A wheeled cabinet of 115 kg stands on a low rectangular frame. This part is the frame's front member and also carries the hinge of a drop-down panel.

Datum: the frame's underside, its front face and its middle.

- Meets two side members at right angles. They are 25 x 25 tube with a 3 wall; their outer faces are 522 apart.
- The cabinet's weight comes down 254.65 from the middle on each side. The casters swivel 205 from the middle, under plates of 80 x 80 x 6 that are welded into the frame's inner corners, flush with its underside. Up to half the weight may rest on one caster.
- The hinge leaf lies on the top face, 25 up, and wraps down the rear face. Its six M3 x 6 screws sit 15 above the underside, at 45, 135 and 225 to each side of the middle. The leaf is 1.2 thick, 482.6 long on the top face and 469.9 long on the rear face, where it reaches down to 8 above the underside.
- Clean room, with occasional splashes of water.
- 150 a year.

The rail has to close the frame's front corners and hold six small screws. I use the same section as its neighbours, 25 x 25 x 3 stainless 304 tube, so that all faces are flush.

The ends are sawn at 45° on a length of 522. The mitres close the tube's ends and give a weld all round. The hinge leaf crosses the mitres on the top face, and on the rear face it ends 1 mm short of the side members. The top beads are therefore ground flush, and those in the inner corners are dressed to under 1 mm wherever the leaf lies beside them. The leaf also ends only 2 mm above the caster plates, so the beads that join the tops of the plates to this rail are kept to 1.5 mm high.

The worst caster load is 565 N, 50 mm inboard of the cabinet's side. If this rail alone took the moment, that is 28 N m on a section modulus of 1,590 mm³, with the tube's corners rounded, or 18 MPa. Strength does not set the wall; the threads do. Six M3 holes are tapped straight through the 3 mm rear wall, which gives six full threads each, so no nuts are needed inside a closed tube. The screws' ends stand free in the hollow.

CAD program (build123d, mm):

```python
"""Front rail."""

from build123d import *

Y = Vector(0, 1, 0)
Z = Vector(0, 0, 1)
CUT = Mode.SUBTRACT


def at(point, way=Z, across=None):
    """A place whose z runs along way."""
    return Plane(origin=point, z_dir=way, x_dir=across).location


STAND_HALF = 261
CASTER_HEIGHT, RAIL, RAIL_WALL, RAIL_CORNER = 95, 25, 3, 4
STAND_FOOT = CASTER_HEIGHT + RAIL
KNUCKLE = 6
PIANO_Z = STAND_FOOT + KNUCKLE / 2
PIANO_SCREWS, PIANO_SCREW_IN = [-225 + 90 * k for k in range(6)], 13
HINGE_TAPS = [(x, RAIL, PIANO_Z - PIANO_SCREW_IN - CASTER_HEIGHT) for x in PIANO_SCREWS]


def outline(corners, plane=Plane.XY):
    """A sketch through corners (x, y), (x, y, radius) or (x, y, -chamfer)."""
    with BuildSketch(plane) as sketch:
        Polygon(*[c[:2] for c in corners], align=None)
        for x, y, size in (c for c in corners if len(c) == 3):
            corner = sketch.vertices().sort_by_distance((x, y, 0))[0]
            if size > 0:
                fillet(corner, size)
            else:
                chamfer(corner, -size)
    return sketch.sketch


def oblong(xs, ys, radius=None):
    return [(x, y, radius) if radius else (x, y) for x, y in ((xs[0], ys[0]), (xs[1], ys[0]), (xs[1], ys[1]), (xs[0], ys[1]))]


def span(size, middle=0):
    return (middle - size / 2, middle + size / 2)


def both_sides(half):
    """A symmetric outline from its right half."""
    return [*half, *((-c[0], *c[1:]) for c in reversed(half))]


def prism(corners, ends, plane=Plane.XY, mode=Mode.ADD):
    extrude(outline(corners, plane.offset(ends[0])), amount=ends[1] - ends[0], dir=plane.z_dir, mode=mode)


def holes(places, d, depth, way=Z):
    with Locations(*[at(p, way) for p in places]):
        Cylinder(d / 2, depth, align=(Align.CENTER, Align.CENTER, Align.MIN), mode=CUT)


def mitred_rail(length):
    """Square tube along x, its outer face at y = 0."""
    prism(oblong((0, RAIL), (0, RAIL), RAIL_CORNER), span(length), Plane.YZ)
    prism(oblong(span(RAIL - 2 * RAIL_WALL, RAIL / 2), span(RAIL - 2 * RAIL_WALL, RAIL / 2), RAIL_CORNER - RAIL_WALL), span(length), Plane.YZ, CUT)
    prism(both_sides([(length / 2, 0), (length / 2 - RAIL, RAIL)]), (0, RAIL), mode=Mode.INTERSECT)


with BuildPart() as part:
    mitred_rail(2 * STAND_HALF)
    holes(HINGE_TAPS, 3, RAIL_WALL, -Y)

result = part.part
```
